At the front of a die bonder's tipping tool arm, this part holds the tool spindle's front bearing and the 2 mm pin on which the arm rests until the tool touches the work. From the spindle's axis at the part's front face (x right, y back, z up), the flanged bearing, 7 mm outside, enters 2.2 mm from the front, and the arm's tubular sleeve, with a 7.05 mm spigot 4.8 mm long, from the back; the pin's round tip is centred at x = 6.3, y = 4, z = -16, its axis leans 12 degrees to the right going up, and it must slide for setting and then be locked. The pin also closes a 12 V, 2 mA circuit through this part into the sleeve, and a 20 N knock on the tool presses it up with 20 x 118.5 / 59.5 = 40 N; 100 a year, indoors.

Bearing, sleeve and pin meet in one small block, which also has to conduct. It is milled from 6061 and left bare, since anodising would insulate the pin from the sleeve.

A single 7.02 mm bore runs right through, so the bearing and the sleeve's spigot share one axis. At 8 mm long it holds both, with 1 mm between them. The spigot is a press fit; the bearing is bonded, because press fits on both of its rings could squeeze the balls.

The pin's hole is 2.05 mm and about 10 mm long, enough to guide the pin while it is set. An M2 screw from the front locks it. The right side and the top over the pin follow its 12 degree lean. This leaves about 2.5 mm of metal beside the hole, and the drill comes out square to the surface. The underside ends 10.5 mm above the surface on which the pin lands. The lower left corner is bevelled.

The model, in FreeCAD:

```python
"""Contact block. Holds the spindle's front bearing and the contact pin; x = 0 and z = 0 on the spindle's axis, and the front face lies at y = 9.5."""

import math
import FreeCAD as App
import Part
from FreeCAD import Vector

FRONT = Vector(0, -1, 0)
BACK = Vector(0, 1, 0)
BEARING_683_OUTSIDE = 7
SEAT_BOND = 0.02
SUPPORT_Z = 110.5
SUPPORT_T = 5
SUPPORT_TOP = SUPPORT_Z + SUPPORT_T
CONTACT_BOARD_T = 3
CONTACT_STRIP_T = 0.5
SPINDLE_Z = 136
CONTACT_BLOCK_Y = (9.5, 17.5)
CONTACT_BLOCK_LEFT = -7.5
CONTACT_BLOCK_TOP = 5
CONTACT_WALL = 3.5
CONTACT_D = 2
CONTACT_HOLE = 2.05
CONTACT_LENGTH = 34
CONTACT_LEAN = 12
CONTACT_FREE = 10.5
CONTACT_CLAMP = 14.5
CONTACT_SEAT = 20
CONTACT_AT = Vector(6.3, sum(CONTACT_BLOCK_Y) / 2, SUPPORT_TOP + CONTACT_BOARD_T + CONTACT_STRIP_T + CONTACT_D / 2)  # centre of the pin's round tip


def drill(d, at, way, depth):
    return Part.makeCylinder(d / 2, depth, at, way)


def elevation(points, y):
    """An outline in x and z, extruded from y[0] to y[1]."""
    corners = [Vector(u, y[0], v) for u, v in points]
    face = Part.Face(Part.makePolygon(corners + corners[:1]))
    return face.extrude(Vector(0, y[1] - y[0], 0))


def bearing_seat(outside, at, way, length, fit):
    """One bore for the bearing in front and the sleeve's spigot behind."""
    return drill(outside + fit, at, way, length)


CONTACT_WAY = App.Rotation(Vector(0, 1, 0), CONTACT_LEAN).multVec(Vector(0, 0, 1))
CONTACT_TIP = CONTACT_AT - Vector(0, 0, SPINDLE_Z)

across = App.Rotation(Vector(0, 1, 0), 90).multVec(CONTACT_WAY)
side = [CONTACT_TIP + CONTACT_WAY * along + across * CONTACT_WALL for along in (CONTACT_FREE, CONTACT_SEAT)]
# the block ends square to the pin, from side[1] up to its top
top_x = side[1].x - (CONTACT_BLOCK_TOP - side[1].z) / math.tan(math.radians(CONTACT_LEAN))

holder = elevation([(CONTACT_BLOCK_LEFT, CONTACT_BLOCK_TOP - CONTACT_WALL), (-CONTACT_WALL, side[0].z), *[(corner.x, corner.z) for corner in side],
                    (top_x, CONTACT_BLOCK_TOP), (CONTACT_BLOCK_LEFT, CONTACT_BLOCK_TOP)], CONTACT_BLOCK_Y)
holder = holder.cut(bearing_seat(BEARING_683_OUTSIDE, Vector(0, CONTACT_BLOCK_Y[0], 0), BACK, CONTACT_BLOCK_Y[1] - CONTACT_BLOCK_Y[0], SEAT_BOND))
holder = holder.cut(drill(CONTACT_HOLE, CONTACT_TIP, CONTACT_WAY, CONTACT_LENGTH))
holder = holder.cut(drill(2, CONTACT_TIP + CONTACT_WAY * CONTACT_CLAMP, FRONT, 5))

result = holder
Part.show(result)
```
